- Closes one upper corner of a mobile robot. Datum: x and y from the robot's middle, z above the floor.
- Stands over a shelf, top at z 163, with slots for M5 screws from below at (386.6, 190), (386.6, 500) and (275, 651.6). They allow 2 mm each way along the walls.
- Meets a side panel, face at x 373, which ends at y 115.5, and an end panel, face at y 653, which ends at x 116.5.
- The deck's edge is at x 356, y 589, with a 60 mm corner radius. A fascia stands at y 648 below z 211, as far as x 227.
- An emergency stop button, held by the frame, faces outward and 43 degrees upward at (337, 628, 268).
- Pallets lie at z 301. A moving bumper limits the cover to x 418 and y 675.
- Knocks and leaning hands; 0 to 45 °C; 240 a year.

This corner has walls, slopes and two inward returns. In sheet metal it would be a welded and ground box. At 240 a year a one-sided mould pays, so it is vacuum-formed from 6 mm ABS sheet and trimmed with a router. Over the mould, which is closed on all sides and 130 mm deep, the sheet doubles its area, from about 0.18 to 0.37 m². That leaves walls of 3 mm on average.

Walls have 1 degree of draft and edges are rounded by 5 mm, which lets the sheet stretch and release. The outer faces lie at x 400 and y 665, inside the bumper's reach, and the top at z 296 stays under the pallet. Sloping returns lead in to the two panels and leave seams of 1.5 mm.

A facet at 43 degrees faces the way the stop button does. It has a window round the button, so a blow on the button goes to the frame and not into the plastic.

Threads would tear out of 3 mm ABS; the plain inner walls take bonded screw blocks instead. Over 25 degrees the 548 mm length changes by about 1 mm, which the shelf's slots allow. The seams are sized for it too. The screw at y 651.6 holds the cover lengthwise, so at 45 °C the far edge moves about 0.9 mm towards the side panel, 0.4 mm more than a seam of 0.5 mm would take. The edge beside the end panel moves about 0.5 mm and would close such a seam. Both edges are therefore trimmed 1 mm further back, at y 117 and x 118, and at least 0.6 mm of each seam stays open.

CAD program (build123d, mm):

```python
"""Scanner corner cover."""

import functools
import math
from build123d import *

HALF_WIDTH, HALF_LENGTH, CORNER_CUT = 430, 700, 50
WALL, EDGE_R, DRAFT, WASTE_DRAFT = 3, 5, 1, 10  # formed covers; the steep draft is on the walls that are trimmed away
WINDOW_R = 3.5
HOOD_X, HOOD_Y, HOOD_LOW, HOOD_TOP = 400, 665, 166, 296
SIDE_RECESS = 147
SIDE_RECESS_IN = 116
VENT_Y, VENT_H = (250, 570), 3  # a shallow notch in the hood's lower edge
END_RECESS = 125
END_RECESS_IN = 117
HEAT_GAP = 1  # both trimmed edges stand back by this, so that the cover can grow in heat
FASCIA_TOP = 211
FASCIA_HALF = (217, 192)
STOP_AT = (337, 628, 268)
STOP_AZIMUTH = 63.5
STOP_ELEVATION = 43
STOP_WINDOW = ((-43, 25), (-27, -26.5), (3, -41.5), (52, 25))
STOP_WINDOW_R = (7, 18, 14, 7)
DECK_X = 356
DECK_Y = 589
DECK_R = 60
LOWERED = 315
CUT = Mode.SUBTRACT


def block(xs, ys, zs, mode=Mode.ADD):
    with Locations((min(xs), min(ys), min(zs))):
        Box(*(abs(b - a) for a, b in (xs, ys, zs)), align=Align.MIN, mode=mode)


def window(us, vs, radius, mode=CUT):
    with Locations((sum(us) / 2, sum(vs) / 2)):
        size = abs(us[1] - us[0]), abs(vs[1] - vs[0])
        RectangleRounded(*size, radius, mode=mode) if radius else Rectangle(*size, mode=mode)


def outline(points, mode=Mode.ADD):
    turn = sum(a[0] * b[1] - a[1] * b[0] for a, b in zip(points, [*points[1:], points[0]]))
    Polygon(*(points if turn > 0 else points[::-1]), align=None, mode=mode)


def slope(point, azimuth, elevation):
    """A face through the point, looking out at these angles."""
    a, e = math.radians(azimuth), math.radians(elevation)
    return Plane(point, x_dir=(-math.sin(a), math.cos(a), 0), z_dir=(math.cos(a) * math.cos(e), math.sin(a) * math.cos(e), math.sin(e)))


def faceted(faces, inset, low):
    """The body behind these faces, from the corner low on, with blended edges; inset WALL gives the room inside a cover."""
    with BuildPart() as body:
        with Locations(low):
            Box(900, 900, 400, align=Align.MIN)
        for face in faces:
            split(bisect_by=face.offset(-EDGE_R), keep=Keep.BOTTOM)
        offset(amount=EDGE_R - inset, kind=Kind.ARC)
    return body.part


def waste_walls(x, y, top):
    """They close a corner cover's shape for forming, beyond its trimmed edges."""
    return [slope((x - 12, 0, top), 180, WASTE_DRAFT), slope((0, y - 12, top), -90, WASTE_DRAFT)]


STOP_FACET = slope(STOP_AT, STOP_AZIMUTH, STOP_ELEVATION)
FASCIA_NOTCH = [(0, HOOD_LOW), (FASCIA_HALF[0], HOOD_LOW), (FASCIA_HALF[1], FASCIA_TOP), (0, FASCIA_TOP)]


def hood_body(inset):
    walls = [slope((HOOD_X, 0, HOOD_LOW), 0, DRAFT), slope((0, HOOD_Y, HOOD_LOW), 90, DRAFT), slope((HOOD_X - CORNER_CUT, HOOD_Y, HOOD_LOW), 45, DRAFT)]
    bevels = [Plane(p, z_dir=wall.z_dir + STOP_FACET.z_dir) for p, wall in zip(((398, 584, 265), (280, 663, 256), (375, 640, 231)), walls)]
    shoulders = [slope((HOOD_X - 2, 0, HOOD_TOP - 6), 0, 45), slope((0, HOOD_Y - 2, HOOD_TOP - 6), 90, 45)]
    returns = [slope((HOOD_X, SIDE_RECESS, HOOD_LOW), -40, DRAFT), slope((END_RECESS, HOOD_Y, FASCIA_TOP), 146, DRAFT)]
    return faceted([Plane.XY.offset(HOOD_TOP), *walls, STOP_FACET, *bevels, *shoulders, *returns, *waste_walls(END_RECESS_IN, SIDE_RECESS_IN, HOOD_TOP)], inset, (0, 0, HOOD_LOW - 12))


def stop_window(margin=0):
    with BuildSketch() as shape:
        outline(STOP_WINDOW)
        for corner, radius in zip(STOP_WINDOW, STOP_WINDOW_R):
            fillet(shape.vertices().sort_by_distance((*corner, 0))[0], radius)
        if margin:
            offset(amount=margin)
    return shape.sketch


@functools.cache
def make_scanner_corner_cover():
    with BuildPart() as cover:
        add(hood_body(0))
        add(hood_body(WALL), mode=CUT)
        block((END_RECESS_IN + HEAT_GAP, HALF_WIDTH), (SIDE_RECESS_IN + HEAT_GAP, HALF_LENGTH), (HOOD_LOW, LOWERED), Mode.INTERSECT)
        with BuildSketch(Plane.XY.offset(HOOD_TOP)):
            RectangleRounded(2 * DECK_X + 2, 2 * DECK_Y + 2, DECK_R + 1)
        extrude(amount=2 * WALL, both=True, mode=CUT)
        with BuildSketch(Plane.XZ.offset(-HOOD_Y)) as notch:
            outline(FASCIA_NOTCH)
            fillet(notch.vertices().sort_by_distance((*FASCIA_NOTCH[2], 0))[0], WINDOW_R)
        extrude(amount=30, both=True, mode=CUT)
        with BuildSketch(Plane.YZ.offset(HOOD_X)):
            window(VENT_Y, (0, HOOD_LOW + VENT_H), WINDOW_R, Mode.ADD)
        extrude(amount=2 * WALL, both=True, mode=CUT)
        with BuildSketch(STOP_FACET):
            add(stop_window())
        extrude(amount=WALL + 0.5, both=True, mode=CUT)
    return cover.part


result = make_scanner_corner_cover()
```
